- Hand screw that closes a slit clamp on a needle guide's bush; 40 a year.
- From the clamp's front face: a 6 mm jaw with a 4.5 mm clearance hole, a 1 mm slit, then an M4 thread in the rear jaw.
- There are two such clamps. In one the thread is 6.5 mm deep and blind. In the other it opens after 9 mm onto a rail that the screw must never touch.
- The clamps are 12 and 10 mm thick, and the space in front of them is free.
- Gloved fingers turn it, with about 0.2 N m and no tools.
- It is steam sterilised and must not rust or seize in aluminium.

One length has to suit both clamps. At 11.5 mm under the head, the screw passes jaw and slit and enters the rear thread by 4.5 mm, a little over its own diameter. It ends 2 mm before the blind thread does, and 4.5 mm short of the rail.

Fingers with 0.2 N m pull with about 0.2 / (0.2 × 0.004) = 250 N, far below what an M4 bears, so grip and not strength sizes the head. It is 10.5 mm across and 7 mm high, with a straight side for a knurl. That's about as wide as the thinner clamp, so it hardly stands over the edges.

Head and thread are turned in one piece from 303 stainless, which bears steam and leaves no joint to trap dirt. Whether it seizes in the aluminium has to be tried. The top edge has a 0.7 mm chamfer for gloves, the tip 0.5 mm to find the thread.

The part in CadQuery (millimetres):

```python
"""Holder knob."""

import cadquery as cq

EDGE = 0.4  # lead-in and broken edges

KNOB_D = 10.5
KNOB_H = 7

HOLDER_KNOB_L = 11.5

# A head on z = 0, with its thread below. The knurl on its straight side is left off.
head = (
    cq.Workplane("XY")
    .circle(KNOB_D / 2)
    .extrude(KNOB_H)
    .faces("<Z")
    .edges()
    .chamfer(EDGE)
    .faces(">Z")
    .edges()
    .chamfer(0.7)
)
thread = (
    cq.Workplane("XY")
    .circle(4 / 2)
    .extrude(-HOLDER_KNOB_L)
    .faces("<Z")
    .edges()
    .chamfer(0.5)
)

result = head.union(thread)
```
